- Job: join the sixteen wire ends of eight stepper coils to four leads, 1 A in each phase, in the ring-shaped space behind the stator.
- Centre at the shaft axis. Pins of 0.5 mm come in pairs, 10.7 mm out and 1.55 mm to each side of axes at 22.5° + 45° steps.
- Four locating posts, 1 mm thick, 14.7 mm out at 45°, 135°, 225° and 315°. They arrive before the pins.
- The bearing hub is 11.9 mm across and the cap's inside 32.5 mm. Screw bosses at x = ±13.5 mm are 4.2 mm wide and join the outer wall.
- Four leads of 1.3 mm, 26 AWG, lie side by side and leave toward +y through a channel 5.3 mm wide, which ends 17.9 mm from the axis. They are clamped there against the board.
- Height for the board: under 0.8 mm.
- Pins are soldered from behind. 100,000 a year.

Twenty joints in a flat ring suit a printed board, etched and routed from FR4. At 0.6 mm it keeps within the height.

The ring is 31.6 mm outside and 13 mm inside, about 0.5 mm clear of the cap and the hub. Two notches 4.8 mm wide pass the screw bosses.

The posts' holes are 1.1 mm, only 0.1 larger than the posts, and the pins' holes 0.7 mm, 0.2 larger than the pins. So the posts set the position and the pins follow without being forced.

The leads' holes are 0.6 mm, on the leads' own pitch of 1.3 mm in a row at y = 14.3 mm, so each lead runs straight out. A tongue 5.1 mm wide carries them to 17.8 mm, and the clamp presses on it there, well outside the solder. The tongue's corners are rounded 0.5 mm.

The part in CadQuery (millimetres):

```python
"""Connection board."""

import math
import cadquery as cq

BODY_D = 36.5
WINDOW_W = 7
SCREW_PITCH = 27
POLES = 8
POST_D = 1
POST_R = 14.7
TERMINAL_X = 10.7
TERMINAL_Y = 1.55
BOARD_D, BOARD_BORE, BOARD_T, BOARD_NOTCH, BOARD_R = 31.6, 13, 0.6, 4.8, 0.5
TERMINAL_HOLE, PILOT_PLAY, LEAD_HOLE, LEAD_PAD_Y = 0.7, 0.1, 0.6, 14.3  # the posts enter the board first and lead the pins in
HOOD_PLAY, CHANNEL_PLAY = 0.1, 0.1
WAYS = 4
LEAD_D = 1.3
POLE_ANGLE = 360 / POLES
POLE_ANGLES = [POLE_ANGLE * (k + 0.5) for k in range(POLES)]
CHANNEL_W = WAYS * LEAD_D + CHANNEL_PLAY
TONGUE_W = CHANNEL_W - 2 * HOOD_PLAY
LEAD_XS = [(k - (WAYS - 1) / 2) * LEAD_D for k in range(WAYS)]
WINDOW_Y = math.sqrt((BODY_D / 2) ** 2 - (WINDOW_W / 2) ** 2)


def polar(r, degrees):
    return r * math.cos(math.radians(degrees)), r * math.sin(math.radians(degrees))


def turned(point, degrees):
    c, s = polar(1, degrees)
    return point[0] * c - point[1] * s, point[0] * s + point[1] * c


LIP_ANGLES = [k * POLE_ANGLE for k in range(1, POLES, 2)]
POST_PLACES = [polar(POST_R, a) for a in LIP_ANGLES]
TERMINALS = [[turned((TERMINAL_X, y), a) for y in (-TERMINAL_Y, TERMINAL_Y)] for a in POLE_ANGLES]
LEAD_PADS = [(x, LEAD_PAD_Y) for x in LEAD_XS]
TONGUE_Y = WINDOW_Y - HOOD_PLAY


def notched_ring(outside):
    """A ring round the rear hub, notched for the screw bosses."""
    notch_x = SCREW_PITCH / 2 + BOARD_NOTCH / 2
    notches = (
        cq.Workplane("XY")
        .pushPoints([(-notch_x, 0), (notch_x, 0)])
        .slot2D(2 * BOARD_NOTCH, BOARD_NOTCH)
        .extrude(BOARD_T)
    )
    return cq.Workplane("XY").circle(outside / 2).circle(BOARD_BORE / 2).extrude(BOARD_T).cut(notches)


def board_blank():
    """The ring with the tongue that the leads lie on."""
    tongue = (
        cq.Workplane("XY")
        .center(0, (TONGUE_Y + LEAD_PAD_Y) / 2)
        .rect(TONGUE_W, TONGUE_Y - LEAD_PAD_Y)
        .extrude(BOARD_T)
    )
    return (
        notched_ring(BOARD_D)
        .union(tongue)
        .edges("|Z")
        .filter(lambda e: e.Center().y > LEAD_PAD_Y + 0.01)
        .fillet(BOARD_R)
    )


board = board_blank()
for places, d in ((sum(TERMINALS, []), TERMINAL_HOLE), (LEAD_PADS, LEAD_HOLE), (POST_PLACES, POST_D + PILOT_PLAY)):
    board = board.cut(cq.Workplane("XY").pushPoints(places).circle(d / 2).extrude(BOARD_T))

result = board
```
